Twenty-four fixed cables behind a patch panel are tied to this bar, one tie point each, 40 N in all. Datum: midway between two upright pivots at x ±201; y to the rear, z 0 on the washers that carry the bar. The pivots are 5 mm pins, their length made to suit. Washers up to 11 mm and the pin's 8.5 mm head go on from above, reach z 8 and must stay open to a riveting tool.

An arm swings 90° on each pivot, its inner face always 14.3 from the axis. Folded, it lies along your front, which stops it there. Open, it points forward past your end. A lug on it, 7 inboard of the axis, 6 to 18 in front and up to z 2, must then meet an edge of the bar. Someone may push the arm's tip, 98 out, with 30 N. Reach no more than 30 behind the pivots. Indoors, 20,000 a year.

Between the pivots the cables give 40 × 402 / 8 = 2,010 N·mm. A flat 2 mm strip with tie slots would see about 360 MPa, so the front edge is bent down into a flange 7 mm high, which leaves about 95 MPa. That flange is also the folded arms' stop.

The rear edge has 24 T-shaped teeth, 17.5 mm apart. A tie sits on the 6 mm neck and the 10 mm head keeps it on. Twenty-one slots offer further tie points.

Each end folds down and under into a leaf for the pivot, its underside 9.5 mm below the top. A 14 mm hole above it lets washers, rivet and tool through. The front corner is rounded to 9.5 mm, and nothing there lies more than 13.7 mm from the axis, so the arm swings past.

A 30 N push at the tip puts 30 × 98 / 13.5 ≈ 220 N on the leaf's edge, with an estimated 250 MPa or more at a notch. Hence S355, pierced and bent in a progressive die, then powder coated.

The part in FreeCAD (millimetres):

```python
"""Cable bar. Its origin is on top, midway between the pivots, 9.5 above the brief's z 0."""

import math
import FreeCAD as App
import Part
from FreeCAD import Vector

THICK = 2
BAR_R = 1.6
BAR_BEND = BAR_R + THICK
RELIEF = 1.5
CORNER_R = 0.8
PIVOT_X, ACCESS_D = 201, 14  # pivots from the middle, and the holes above them
END_R, NOSE_R = 13.5, 9.5  # ends from the pivot, and the corners that the arms swing round
ARM_Y = 14.3  # front flange and folded arm, from the pivot
FRONT_H, FRONT_X = 7, 194
TAPER_X, TAPER_H = 176, 5  # the flange runs out behind the folded arms
END_H, END_Y = 9.5, (-2.5, 16.5)
TEETH, TOOTH_PITCH, TOOTH_W, NECK_W = 24, 17.5, 10, 6
ROOT_Y, NECK_Y, TIP_Y = 10, 13.8, 17.5
TIE_SLOTS, TIE_SLOT, TIE_SLOT_Y, TIE_SLOT_R = 21, (5.5, 16), -0.5, 2
LEAF_X = 7  # the leaf's free edge, past the pivot
PIN_HOLE = 5.5
FOLD_X = PIVOT_X + END_R - BAR_BEND
END_X = PIVOT_X + END_R
X, Y, Z = Vector(1, 0, 0), Vector(0, 1, 0), Vector(0, 0, 1)

# corners are (x, y) or (x, y, fillet radius)
END_SECTION = [
    (FOLD_X - 1, 0),
    (END_X, 0, BAR_BEND),
    (END_X, -END_H, BAR_BEND),
    (FOLD_X - 1, -END_H),
    (FOLD_X - 1, THICK - END_H),
    (END_X - THICK, THICK - END_H, BAR_R),
    (END_X - THICK, -THICK, BAR_R),
    (FOLD_X - 1, -THICK),
]
FRONT_SECTION = [
    (0.5 + BAR_BEND - ARM_Y, 0),
    (-ARM_Y, 0, BAR_BEND),
    (-ARM_Y, -FRONT_H),
    (THICK - ARM_Y, -FRONT_H),
    (THICK - ARM_Y, -THICK, BAR_R),
    (0.5 + BAR_BEND - ARM_Y, -THICK),
]
TOOTH = [(NECK_W / 2, ROOT_Y, CORNER_R), (NECK_W / 2, NECK_Y, CORNER_R), (TOOTH_W / 2, NECK_Y, CORNER_R), (TOOTH_W / 2, TIP_Y, CORNER_R)]
BAR_NOSE = [(FRONT_X, BAR_BEND - ARM_Y), (FRONT_X + THICK, BAR_BEND - ARM_Y, 1.5), (FRONT_X + THICK, -END_R, 1), (FOLD_X, -END_R, NOSE_R)]
BAR_STUB = [(FOLD_X - RELIEF, END_Y[1], CORNER_R), (FOLD_X - RELIEF, ROOT_Y, 4)]
LEAF = [(FOLD_X, -END_R, NOSE_R), (PIVOT_X - LEAF_X, -END_R, CORNER_R), (PIVOT_X - LEAF_X, 3, 4), (FOLD_X - 2, END_Y[1], 2)]


def outline(corners, x_dir=X, y_dir=Y, origin=Vector(0, 0, 0)):
    """Closed profile with rounded corners, ready to extrude."""
    points = [origin + x_dir * c[0] + y_dir * c[1] for c in corners]
    stops = []
    for i, (p, c) in enumerate(zip(points, corners)):
        if len(c) == 2:
            stops.append([p])
            continue
        r = c[2]
        back = (points[i - 1] - p).normalize()
        ahead = (points[(i + 1) % len(points)] - p).normalize()
        half = back.getAngle(ahead) / 2
        setback = r / math.tan(half)
        middle = p + (back + ahead).normalize() * (r / math.sin(half) - r)
        stops.append([p + back * setback, middle, p + ahead * setback])

    edges = []
    for previous, stop in zip(stops[-1:] + stops, stops):
        edges.append(Part.LineSegment(previous[-1], stop[0]).toShape())
        if len(stop) == 3:
            edges.append(Part.Arc(*stop).toShape())
    return Part.Face(Part.Wire(edges))


def across_x(half):
    return half + [(-x, y, *r) for x, y, *r in half[::-1]]


def comb():
    """The bar's toothed edge, from right to left."""
    return [(x + ((TEETH - 1) / 2 - i) * TOOTH_PITCH, y, r) for i in range(TEETH) for x, y, r in across_x(TOOTH)]


right = [*BAR_NOSE, (FOLD_X, END_Y[1]), *BAR_STUB]
tie_slot = outline(across_x([
    (TIE_SLOT[0] / 2, TIE_SLOT_Y - TIE_SLOT[1] / 2, TIE_SLOT_R),
    (TIE_SLOT[0] / 2, TIE_SLOT_Y + TIE_SLOT[1] / 2, TIE_SLOT_R),
])).extrude(Vector(0, 0, -THICK))
tie_slots = [tie_slot.translated(Vector((i - (TIE_SLOTS - 1) / 2) * TOOTH_PITCH, 0, 0)) for i in range(TIE_SLOTS)]
access_holes = [  # for the riveting tool
    Part.makeCylinder(ACCESS_D / 2, THICK, Vector(x, 0, -THICK)) for x in (PIVOT_X, -PIVOT_X)
]
bar = outline(right + comb() + across_x(right)[len(right):]).extrude(Vector(0, 0, -THICK))
bar = bar.cut(tie_slots + access_holes)

# front flange
front = outline(FRONT_SECTION, Y, Z, Vector(-FRONT_X, 0, 0)).extrude(Vector(2 * FRONT_X, 0, 0))
taper = outline(
    [(TAPER_X, -FRONT_H), (FRONT_X, -FRONT_H), (FRONT_X, -TAPER_H)], X, Z, Vector(0, -ARM_Y, 0)
).extrude(Vector(0, 2 * ARM_Y, 0))
bar = bar.fuse(front).cut([taper, taper.mirror(Vector(0, 0, 0), X)])

# end flanges; the open arms lie 0.8 outside them
end = outline(END_SECTION, X, Z, Vector(0, END_Y[0], 0)).extrude(Vector(0, END_Y[1] - END_Y[0], 0))

# leaves, folded under for the pivots
leaf = outline([*LEAF, (FOLD_X, END_Y[1])], origin=Vector(0, 0, -END_H)).extrude(Vector(0, 0, THICK))
leaf = leaf.cut(Part.makeCylinder(PIN_HOLE / 2, THICK, Vector(PIVOT_X, 0, -END_H)))

end = end.fuse(leaf)
result = bar.fuse([end, end.mirror(Vector(0, 0, 0), X)]).removeSplitter()
Part.show(result)
```
